A toy drone's motors each drive a rotor through one pair of gears. This is the small gear.

- Wheel: 55 teeth, module 0.4, 20° pressure angle, profile shift -0.4, 2.2 mm wide.
- Centres: 12.8 mm, which may be 0.1 mm off either way.
- Ratio: 6.11 to 1.
- Motor shaft: plain steel, 1.0 mm, no flat or knurl. The gear must end flush with it and must not slip.
- The wheel can float 0.3 mm along its axis.
- Torque up to 1.2 mN m running, and 3.5 mN m for 0.1 s when a rotor is blocked; speed up to 53,000 rpm unloaded.
- Dry-running, in a vented housing; 800,000 a year.

55 / 6.11 gives nine teeth. So few would normally be undercut at the root, so I shift the profile by +0.4, matching the wheel's -0.4. That removes most of the undercut and leaves over 0.9 mm of plastic between root and bore.

The shift also sharpens the tips. With a full addendum they would be only 0.03 mm wide; at 0.85 of the module they are 0.14 mm.

The shaft is plain, so the bore must grip. At 0.95 mm it stretches by about 5%, which is why the gear is nylon and not a more brittle plastic. Taking 300 MPa for nylon's stiffness after long creep, the bore still presses with about 300 × 0.05 / 1.7 = 9 MPa. At a friction of 0.2 its 3.1 mm of grip then holds 9 × π × 1 × 3.1 × 0.2 × 0.5 = 8.8 mN m, well over the 3.5 mN m of a blocked rotor. One end of the bore opens to 1.2 mm to start the shaft.

The tooth force is small: 1.2 mN m / 1.8 mm = 0.7 N running, and 3.5 / 1.8 = 1.9 N with the rotor blocked. The 3.4 mm width gives the bore a longer grip, and the wheel's 2.2 mm stays fully in mesh as it floats. The form suits a simple mould with all the teeth in one half.

The part in build123d (millimetres):

```python
"""Pinion."""

import functools
import math
from build123d import *

CUT = Mode.SUBTRACT
MODULE = 0.4
PINION_TEETH = 9
SHIFT = 0.4
BACKLASH, DEDENDUM = 0.1, 1.4  # the teeth run free with the centres 0.1 off either way
MOTOR_SHAFT = 1
PINION_WIDTH = 3.4
PINION_BORE = 0.95


def polar(r, degrees):
    return r * math.cos(math.radians(degrees)), r * math.sin(math.radians(degrees))


def outline(corners, inset=0, z=0):
    """The sketch through the corners, moved inward by inset, at height z."""
    if sum(a[0] * b[1] - b[0] * a[1] for a, b in zip(corners, corners[1:] + corners[:1])) < 0:
        corners = corners[::-1]
    points, bends = [Vector(x, y, z) for x, y, _ in corners], []
    for k, p in enumerate(points):
        come, go = (p - points[k - 1]).normalized(), (points[(k + 1) % len(points)] - p).normalized()
        turn, middle = math.atan2(come.cross(go).Z, come.dot(go)), Vector(0, 0, 1).cross(come + go).normalized()
        p, side = p + middle * (inset / math.cos(turn / 2)), math.copysign(1, turn)
        r = corners[k][2] and max(corners[k][2] - side * inset, 0.2)
        reach = r * math.tan(abs(turn) / 2)
        bends.append((p - come * reach, p + middle * (side * r * (1 / math.cos(turn / 2) - 1)), p + go * reach, r))
    edges = []
    for before, (a, b, c, r) in zip(bends[-1:] + bends, bends):
        edges += [Edge.make_line(before[2], a)] + ([Edge.make_three_point_arc(a, b, c)] if r else [])
    return Face(Wire(edges))


def round_part(profile, places=((0, 0),), mode=Mode.ADD):
    """Revolves a profile of (diameter, z) about the vertical through each place."""
    ends = [(0, profile[-1][1], 0), (0, profile[0][1], 0)]
    one = revolve(Plane.XZ * outline([(d / 2, z, 0) for d, z in profile] + ends), Axis.Z, mode=Mode.PRIVATE).solid()
    parts = [one.moved(Location(place)) for place in places]
    if mode != Mode.PRIVATE:
        add(parts, mode=mode)
    return parts


def teeth(count, shift, addendum, phase):
    """The sketch of an involute wheel, 20 degree pressure angle."""
    alpha, pitch = math.radians(20), MODULE * count / 2
    base, root, tip = pitch * math.cos(alpha), pitch - MODULE * (DEDENDUM - shift), pitch + MODULE * (addendum + shift)
    involute = lambda a: math.tan(a) - a
    thick = MODULE * (math.pi / 2 + 2 * shift * math.tan(alpha)) - BACKLASH / 2
    half = lambda r: math.degrees(thick / (2 * pitch) + involute(alpha) - involute(math.acos(min(base / r, 1))))
    start, edges = max(base, root), []
    for k in range(count):
        at = lambda r, side, tooth=k + phase: (*polar(r, tooth * 360 / count + side * half(r)), 0)
        for side in (-1, 1):
            edges += [Edge.make_line(at(root, side), at(start, side))] if start > root else []
            edges.append(Edge.make_spline([at(start + (tip - start) * f, side) for f in (0, 0.15, 0.4, 0.7, 1)]))
        edges += [Edge.make_line(at(tip, -1), at(tip, 1)), Edge.make_line(at(root, 1), at(root, -1, k + phase + 1))]
    return Face(Wire(edges))


@functools.cache
def make_pinion():
    with BuildPart() as pinion:
        extrude(teeth(PINION_TEETH, SHIFT, 0.85, 0), PINION_WIDTH, dir=(0, 0, 1))
        round_part([(PINION_BORE, 0), (PINION_BORE, PINION_WIDTH - 0.3), (MOTOR_SHAFT + 0.2, PINION_WIDTH)], mode=CUT)  # pressed on to the plain shaft, flush with its end
    return pinion.part


result = make_pinion()
```
